A spray-covered lid on a socket body needs its hinge axle. Measured from the centre, each side is the same:
- body knuckle from 9.5 to 18.1 mm, hole 2.4 mm;
- lid's inner wall from 18.4 to 19.6 mm, hole 2.7 mm, which carries the load;
- a spring coil from 19.9 to 28.4 mm, at least 3.7 mm inside when wound up;
- lid's outer cheek from 28.5 to about 30 mm, hole 2.9 mm, widening to 4.2 mm from 29.2 mm outward.

The axle goes in from one side, after the lid and springs are in place, and must stay there without turning. Its ends may reach 32 mm from the centre. When the open lid is pushed against its stop, each inner wall puts 112 N on the axle. The lid swings 100 degrees. Road salt and water reach it. We need 50,000 a year.

The knuckle holes are 2.4 mm, so a 2.5 mm pin is 0.1 mm tight in the body and free in the lid. The lid turns and the pin stays.

Stainless 304 wire suits the salt, and cutting and pointing it needs no machining of the diameter. The load sits right beside the knuckle: 112 N over 4.9 mm² is 23 MPa in shear. With about 1 mm of lever the bending stress is near 73 MPa, so the wire has ample strength.

I make it 62 mm long. It then passes through both cheeks and supports each spring along its whole coil, with its ends at 31 mm.

Both ends have a 0.5 mm chamfer. That leaves a 1.5 mm tip, which finds each 2.4 mm hole as the pin is driven across.

The part in build123d (millimetres):

```python
"""Hinge pin."""

from build123d import *

PIN_D = 2.5
PIN_L = 62
PIN_EDGE = 0.5

with BuildPart() as pin:
    Cylinder(PIN_D / 2, PIN_L)
    chamfer(pin.edges().filter_by(GeomType.CIRCLE), PIN_EDGE)

result = pin.part
```
